In a rotating switch module, a fixed cam pushes a roller 4 mm inward, and this part must turn that into a 4 mm upward pull on a spring-closed contact rod. Measured from its pivot, a 10 mm shoulder screw with 16 mm between post and head, the upright rod stands 44 mm inward. The rod is 9 mm thick and has a 4 mm cross pin, 16 mm long, at pivot height. The roller's seat faces down, 39 mm below the pivot and 22 mm outward; the roller hangs on a shoulder screw with an M5 thread 8.5 mm long, and the cam touches it about 5 mm below the seat. The spring pulls the rod down with 170 N, and as the contacts wear the rod must be free to sink 0.5 mm, the roller's clearance to the cam. It works in oil at 90 °C, and 1,800 are needed yearly.

Rise equals push, so both arms must be equal. The cam touches the roller about 44 mm below the pivot and the rod is 44 mm inward, which gives 1:1: the roller sees about the spring's 170 N, and the lever turns some 5°.

I mill a bell-crank from C45, 15.6 mm thick, which leaves 0.4 mm of side play on the 16 mm shoulder. The leg above the roller is 14 mm wide. The most loaded section is at the pivot bore: 170 N at 44 mm is 7.5 Nm on a section modulus of over 1,000 mm³, less than 8 MPa.

The nose is a fork. A 9.6 mm slot straddles the rod, and a notch across it takes the pin. The notch is open at the top, so the lever can only lift. When the contacts wear, the pin first sinks through the 0.05 mm I leave below it, then takes the lever along until the roller's clearance to the cam is used up. The notch is 5.2 mm wide because the nose swings on an arc while the rod goes straight.

The part in build123d (millimetres):

```python
"""Lever. Its open notch only lifts the pin, so that the spring holds the interrupter shut as its contacts wear."""

from math import sqrt
from build123d import *

CUT = Mode.SUBTRACT
PITCH = {4: 0.7, 5: 0.8, 6: 1, 8: 1.25, 10: 1.5, 12: 1.75, 16: 1.5, 20: 1.5, 24: 1.5}
CORE = {4: 3.3, 5: 4.2, 6: 5, 8: 6.8, 10: 8.5, 12: 10.2, 16: 14.5, 20: 18.5, 24: 22.5}
CAM_R = 184.5
BOTTLE_X = 104
BOTTLE_Y = 27
PIVOT_X = 148
PIVOT_Z = 152
LEVER_T = 15.6
ROLLER_D = 24
ROLLER_TOP = 113
CAM_PLAY = 0.5
ROLLER_X = sqrt((CAM_R - CAM_PLAY - ROLLER_D / 2) ** 2 - BOTTLE_Y ** 2)


def polar(r, angle, z=0):
    return Rot(0, 0, angle) * Pos(r, 0, z)


def radial(r, angle, z=0):
    """A place whose z points away from the axis and whose x points down."""
    return polar(r, angle, z) * Rot(0, 90, 0)


def under(points, z):
    return [Pos(x, y, z) * Rot(180, 0, 0) for x, y in points]


def outline(points):
    """A polygon; a third number rounds that corner."""
    with BuildSketch() as sketch:
        Polygon(*[p[:2] for p in points], align=None)
        for u, v, radius in [p for p in points if len(p) == 3]:
            fillet(sketch.vertices().sort_by_distance((u, v, 0))[0], radius)
    return sketch.sketch


def oblong(a, b, width):
    with BuildSketch() as sketch:
        SlotCenterPoint(((a[0] + b[0]) / 2, (a[1] + b[1]) / 2), b, width)
    return sketch.sketch


def slab(sketch, z0, z1, mode=Mode.ADD, at=Pos(), taper=0):
    way = Plane(at).z_dir * (1 if z1 > z0 else -1)
    faces = [f if f.normal_at().dot(way) > 0 else -f for f in (at * Pos(0, 0, z0) * sketch).faces()]
    extrude(faces, abs(z1 - z0), taper=taper, mode=mode)


def sunk(places, points):
    tool = Solid.revolve((Plane.XZ * outline(points)).face(), 360, Axis.Z)
    add([place * tool for place in places], mode=CUT)


def drilled(places, d, depth, point=False):
    sunk(places, [(0, 0), (d / 2, 0), (d / 2, -depth), (0, -depth - 0.3 * d * point)])


def tapped(places, d, depth):
    """Blind threads, drilled three pitches deeper."""
    r, deep = CORE[d] / 2, depth + 3 * PITCH[d]
    sunk(places, [(0, 0), (d / 2, 0), (d / 2, -depth), (r, -depth), (r, -deep), (0, -deep - 0.6 * r)])


SIDE = Location(Plane.XZ)

nose, x, z = BOTTLE_X - PIVOT_X, ROLLER_X - PIVOT_X, ROLLER_TOP - PIVOT_Z
with BuildPart() as p:
    slab(outline([(nose - 7, 7, 3), (8, 11, 9), (x + 7, z + 18, 6), (x + 7, z), (x - 7, z), (x - 7, z + 12, 8), (-4, -11, 8), (nose - 7, -7, 3)]), -LEVER_T / 2, LEVER_T / 2, at=SIDE)
    drilled([radial(LEVER_T / 2, 90)], 10, LEVER_T)
    slab(outline([(nose - 2.6, -2.05, 2), (nose + 2.6, -2.05, 2), (nose + 2.6, 12), (nose - 2.6, 12)]), -10, 10, CUT, SIDE)
    slab(oblong((nose - 12, 0), (nose + 3, 0), 9.6), -15, 15, CUT)
    tapped(under([(x, 0)], z), 5, 10)

result = p.part
```
